First reduction gear in a mini servo: it takes the drive from the motor's pinion and passes it to a larger wheel on the same side. Datum: the top of the fixed 2.4 mm boss on which it turns.

- Runs free on a 1.0 mm steel pin.
- Input at 6.15 mm centres: brass pinion, 7 teeth, module 0.3, shift 0.5, from -0.75 to 0.4 mm. Ratio 34:7.
- Output at 6.3 mm centres: acetal wheel, 41 teeth, module 0.25, shift -0.2, from 1.15 to 2.75 mm; it is lowered on afterwards. Ratio 41:9.
- Another gear rests on its upper end at 3.0 mm.
- Pocket 10.9 mm across, floor at -0.8 mm.
- 6.6 mN m at stall, 2,700 rpm, greased, possibly moist.
- Make 100,000 a year.

Both rows of teeth are one PA6 moulding, which runs against brass on one side and acetal on the other, so no plastic rubs on its own kind in mesh.

The wheel has 34 teeth and a 0.8 mm face, enough for a tooth force of about 1.3 N. The pinion has nine teeth of module 0.25 and carries 6.6/1.125 = 5.9 N. That is the critical place: its roots are estimated at 35 to 43 MPa at stall, against 45 MPa for moist PA6, so samples must be tried. A shift of 0.4 thickens those roots.

A recess 0.6 mm deep under the wheel takes the boss, which lets the wheel sit low enough to meet the motor's pinion. The gate is sunk there too, clear of the thrust face. A 5.8 mm hub backs the thin web above the recess.

The pinion's end is coned by 0.35 mm to lead the next wheel in, and leaves a plain ring for the gear above. The bore is 1.03 mm.

The model, in CadQuery:

```python
"""First gear. The wheel's underside lies on z = 0; the brief's datum, the top of the boss, is at z = 0.6."""

import math
import cadquery as cq

DRAFT = 0.5
LEAD_IN = 0.3
LEAD_IN_ANGLE = 30
PRESSURE_ANGLE = 20
FIRST_WHEEL = dict(module=0.3, count=34, shift=-0.5, tip_d=10.5, root_d=9.2, thinning=0.04)
FIRST_PINION = dict(module=0.25, count=9, shift=0.4, tip_d=2.94, root_d=1.88, thinning=0)
GEAR_BORE = 1.03  # bores and journals of the gears are held to 0.02, on ground steel that is corrected after the first shots
FIRST_FACE = 0.8
FIRST_H = 3.6
FIRST_RECESS_D = 4.2
FIRST_RECESS = 0.6
FIRST_HUB_D = 5.8
FIRST_HUB = 1.45
CONE_INSET, CONE_DROP = 0.05, 0.35


def level(z):
    return cq.Workplane("XY", origin=(0, 0, z))


def polar(r, angle):
    return (r * math.cos(angle), r * math.sin(angle))


def toothed(z, module, count, shift, tip_d, root_d, thinning):
    """Involute outline with round roots; one tooth points to +y."""
    alpha = math.radians(PRESSURE_ANGLE)
    pitch_r = module * count / 2
    base_r, tip_r, root_r = pitch_r * math.cos(alpha), tip_d / 2, root_d / 2
    start_r = max(base_r, root_r + module / 2)
    thickness = module * (math.pi / 2 + 2 * shift * math.tan(alpha)) - thinning

    def half_angle(r):
        roll = math.acos(base_r / r)
        return thickness / (2 * pitch_r) + math.tan(alpha) - alpha - math.tan(roll) + roll

    radii = [start_r + (tip_r - start_r) * (k / 4) ** 1.5 for k in range(5)]
    step = 2 * math.pi / count
    outline = level(z).moveTo(*polar(start_r, math.pi / 2 - half_angle(start_r)))
    for k in range(count):
        middle = math.pi / 2 + k * step
        rising = [polar(r, middle - half_angle(r)) for r in radii]
        falling = [polar(r, middle + half_angle(r)) for r in reversed(radii)]
        outline = (
            outline.spline(rising[1:], includeCurrent=True)
            .threePointArc(polar(tip_r, middle), falling[0])
            .spline(falling[1:], includeCurrent=True)
            .threePointArc(polar(root_r, middle + step / 2), polar(start_r, middle + step - half_angle(start_r)))
        )
    return outline.close()


def lead_in(z, d):
    """The cone that opens the mouth of a hole of diameter d, which runs up from z."""
    mouth = d / 2 + LEAD_IN * math.tan(math.radians(LEAD_IN_ANGLE))
    return cq.Workplane(obj=cq.Solid.makeCone(mouth, d / 2, LEAD_IN, cq.Vector(0, 0, z), cq.Vector(0, 0, 1)))


def coned_pinion(teeth, bottom, top):
    """A pinion whose end falls away from just inside the roots: that leads the next wheel into mesh, and leaves a plain ring to take the thrust."""
    ring_r, tip_r = teeth["root_d"] / 2 - CONE_INSET, teeth["tip_d"] / 2 + CONE_INSET
    cone = (
        cq.Workplane("XZ")
        .polyline([(ring_r, top), (tip_r, top - CONE_DROP), (tip_r, top)])
        .close()
        .revolve(360, (0, 0, 0), (0, 1, 0))
    )
    return toothed(bottom, **teeth).extrude(top - bottom).cut(cone)


pinion = coned_pinion(FIRST_PINION, FIRST_HUB, FIRST_H)
hub = level(FIRST_FACE).circle(FIRST_HUB_D / 2).extrude(FIRST_HUB - FIRST_FACE, taper=DRAFT)
recess = level(0).circle(FIRST_RECESS_D / 2).extrude(FIRST_RECESS, taper=DRAFT)
bore = level(0).circle(GEAR_BORE / 2).extrude(FIRST_H)

result = (
    toothed(0, **FIRST_WHEEL)
    .extrude(FIRST_FACE)
    .union(hub)
    .union(pinion)
    .cut(recess)
    .cut(bore)
    .cut(lead_in(FIRST_RECESS, GEAR_BORE))
)
```
